This servo motor body holds the wound core, sheds up to 55 W, to still air and through the front shield into a mounting plate at 40 °C, and joins both bearing shields; 1,500 a year. Stations count back from the mounting face, angles clockwise from the top, seen from the front: the front shield meets it at 10.9 (65 mm spigot, four M4 on radius 42 from 35°), the rear shield at 81 (66 mm spigot, four M4 on radius 38.4 from 55°), and the core, 66.09 mm across, fills 34 to 59, clocked by a 3 mm pin on top at 52, reacting 2.5 N m. A gasketed connector block, 53 x 35.5 mm, sits 37 mm above the axis at 62, with M3 screws 23 right, 13 behind and 23 left, 13 ahead; leads rise at 70, an M3 earth screw sits 9.5 right at 62, and M6 heads on a 100 mm circle must pass within an 89 mm square.

Heat has to leave without a fan, so the sides carry straight fins, and straight fins can be extruded. Aluminium 6063-T6 suits that. Nine fins a side, 5.7 mm high with 4.5 mm gaps, stand 43.2 mm from the axis, inside the 89 mm square. The corners are recessed for the M6 heads. The fins alone don't shed 55 W: even at the winding's 105 °C, in air at 40 °C, the body's 0.04 m² of surface gives off about 10 W/m²K x 0.04 x 65 = 26 W. The rest leaves through the shields, chiefly into the mounting plate, so full load needs that plate.

The bore is cut in one chucking: 65 mm in front, 66 mm behind. The 0.5 mm step stops the core at station 34. The core is 0.09 mm oversize. At 130 °C the bore grows by 66 x 0.000023 x 110 = 0.17 mm, so the core drops in and is gripped on cooling.

The top fins are milled away behind a 45° ramp to make the connector's seat, which leaves 4 mm over the bore. The block's screw holes are blind, so they don't leak past its gasket. The pin's hole is reamed to 2.98 mm, because only grip holds the pin. Beside the front M4 threads just 0.9 mm of metal remains at the recess wall.

CAD program (CadQuery, mm):

```python
"""Finned housing. z is the station behind the mounting face, x points up and y to the right, seen from the front."""

import math
import cadquery as cq

LEAD = 0.5  # lead-in chamfer
PITCH = {2.5: 0.45, 3: 0.5, 4: 0.7}
TAP_MOUTH = 0.2
DRILL_POINT = 140
FLANGE_T = 10.9
FLANGE_SCREW_R = 42
FLANGE_SCREW_ANGLE = 35
HOUSING_END = 81
FLAT, RECESS, RECESS_ROOT = 37, 27, 33  # from the axis: flats, walls of the corner recesses, foot of these walls
FIN_TIP, FIN_PITCH, FIN_T, OUTER_FIN_T, THIN_FINS = 43.2, 6.1, 1.6, 3.4, 7
FIN_ROOT = 37.5
TIP_R, ROOT_R = 0.5, 1
TOP_FINS_END = 32
SEAT_FROM = TOP_FINS_END + FIN_TIP - FLAT  # foot of the 45 degree ramp
FRONT_BORE, STATOR_BORE = 65, 66
BODY_SCREW_R = 38.4
SHIELD_SCREW_ANGLE = 55
FLANGE_THREAD, SHIELD_THREAD, RISER_THREAD = 12.5, 9, 5.2  # depths; all blind, so that none passes a seal
LEAD_HOLE_D, LEAD_HOLE_AT = 10, 70
EARTH_X, EARTH_AT = 9.5, 62
STATOR_PIN_D = 3
STATOR_PIN_AT = 52
STATOR_PIN_HOLE = STATOR_PIN_D - 0.02  # reamed under size: only its grip keeps the m6 pin in the hot housing
STACK_FROM = 34
POWER_AT = 62
RISER_L = 35.5
EAR_W = 9.5
EAR_SCREW_X = 23
EAR_SCREW_Y = (RISER_L - EAR_W) / 2
EAR_SCREWS = [(EAR_SCREW_X, EAR_SCREW_Y), (-EAR_SCREW_X, -EAR_SCREW_Y)]


def finned_side():
    edges = [-RECESS + OUTER_FIN_T]
    edges += [(k - (THIN_FINS - 1) / 2) * FIN_PITCH + side * FIN_T / 2 for k in range(THIN_FINS) for side in (-1, 1)]
    edges += [RECESS - OUTER_FIN_T]
    corners = [(RECESS_ROOT, -RECESS), (FIN_TIP, -RECESS)]
    for a, b in zip(edges[::2], edges[1::2]):
        corners += [(FIN_TIP, a), (FIN_ROOT, a), (FIN_ROOT, b), (FIN_TIP, b)]
    return corners + [(FIN_TIP, RECESS), (RECESS_ROOT, RECESS)]


FINNED_OUTLINE = [(x * c - y * s, x * s + y * c) for c, s in [(1, 0), (0, 1), (-1, 0), (0, -1)] for x, y in finned_side()]


def reach(edge):
    """Distance of an edge from the axis, square to the finned sides."""
    center = edge.Center()
    return max(abs(center.x), abs(center.y))


def turned(points):
    """A solid of (radius, z) points, revolved about z."""
    return cq.Workplane("XZ").polyline(points).close().revolve(360, (0, 0, 0), (0, 1, 0))


def to_axis(points):
    return [(0, points[0][1]), *points, (0, points[-1][1])]


def tap_drill(d):
    return round(d - PITCH[d], 2)


def drill_tip(d):
    return d / 2 / math.tan(math.radians(DRILL_POINT / 2))


def drill_depth(d, thread):
    return thread + 2 * PITCH[d]


def tapped_hole(d, thread, through=False):
    """A hole from z = 0 downward, with its chamfered mouth and, if blind, the tap drill's end."""
    points = [(d / 2 + TAP_MOUTH, 0), (d / 2, -TAP_MOUTH), (d / 2, -thread)]
    core, deep = tap_drill(d), drill_depth(d, thread)
    end = [(0, -thread)] if through else [(core / 2, -thread), (core / 2, -deep), (0, -deep - drill_tip(core))]
    return turned([(0, 0), *points, *end]).val()


def dowel_hole(d, depth):
    """A reamed hole from z = 0 downward, with its chamfered mouth and the drill's end."""
    r, deep = d / 2, depth + 1
    return turned([(0, 0), (r + TAP_MOUTH, 0), (r, -TAP_MOUTH), (r, -deep), (0, -deep - drill_tip(d))]).val()


HOUSING_BORE = [(STATOR_BORE / 2 + LEAD, HOUSING_END), (STATOR_BORE / 2, HOUSING_END - 2 * LEAD), (STATOR_BORE / 2, STACK_FROM),
                (FRONT_BORE / 2, STACK_FROM), (FRONT_BORE / 2, FLANGE_T + 2 * LEAD), (FRONT_BORE / 2 + LEAD, FLANGE_T)]
EARTH_PLACE, LEAD_PLACE, STATOR_PIN_PLACE = (EARTH_X, EARTH_AT - POWER_AT), (0, LEAD_HOLE_AT - POWER_AT), (0, STATOR_PIN_AT - POWER_AT)
TOP_WALL = 9  # depth of the cuts through the top flat, ample for the 4 to 6 mm of metal over the bore

front = cq.Workplane("XY", origin=(0, 0, FLANGE_T))
rear = cq.Workplane("XY", origin=(0, 0, HOUSING_END))
top = cq.Workplane("YZ", origin=(FLAT, 0, POWER_AT))  # x to the right, y to the rear

flange_hole = tapped_hole(4, FLANGE_THREAD).rotate(cq.Vector(0, 0, 0), cq.Vector(1, 0, 0), 180)
shield_hole = tapped_hole(4, SHIELD_THREAD)
riser_hole = tapped_hole(3, RISER_THREAD)
earth_hole = tapped_hole(3, TOP_WALL, through=True)
pin_hole = dowel_hole(STATOR_PIN_HOLE, TOP_WALL)

housing = (
    cq.Workplane("XY", origin=(0, 0, FLANGE_T))
    .polyline(FINNED_OUTLINE).close()
    .extrude(HOUSING_END - FLANGE_T)
)
housing = housing.edges("|Z").filter(lambda e: reach(e) < FIN_ROOT + 0.01).fillet(ROOT_R)
housing = housing.edges("|Z").filter(lambda e: reach(e) > FIN_TIP - 0.01).fillet(TIP_R)
housing = housing.cut(turned(to_axis(HOUSING_BORE)))

riser_seat = (
    cq.Workplane("XZ")
    .polyline([(FLAT, SEAT_FROM), (FIN_TIP, TOP_FINS_END), (FIN_TIP, HOUSING_END), (FLAT, HOUSING_END)]).close()
    .extrude(RECESS_ROOT, both=True)
)
housing = housing.cut(riser_seat)

housing = (
    housing
    .copyWorkplane(front).polarArray(FLANGE_SCREW_R, FLANGE_SCREW_ANGLE, 360, 4)
    .cutEach(lambda loc: flange_hole.moved(loc), True)
    .copyWorkplane(rear).polarArray(BODY_SCREW_R, SHIELD_SCREW_ANGLE, 360, 4)
    .cutEach(lambda loc: shield_hole.moved(loc), True)
    .copyWorkplane(top).pushPoints(EAR_SCREWS)
    .cutEach(lambda loc: riser_hole.moved(loc), True)
    .copyWorkplane(top).pushPoints([EARTH_PLACE])
    .cutEach(lambda loc: earth_hole.moved(loc), True)
    .copyWorkplane(top).pushPoints([LEAD_PLACE])
    .cskHole(LEAD_HOLE_D, LEAD_HOLE_D + 2 * LEAD, 90, TOP_WALL)
    .copyWorkplane(top).pushPoints([STATOR_PIN_PLACE])
    .cutEach(lambda loc: pin_hole.moved(loc), True)
)

result = housing
```
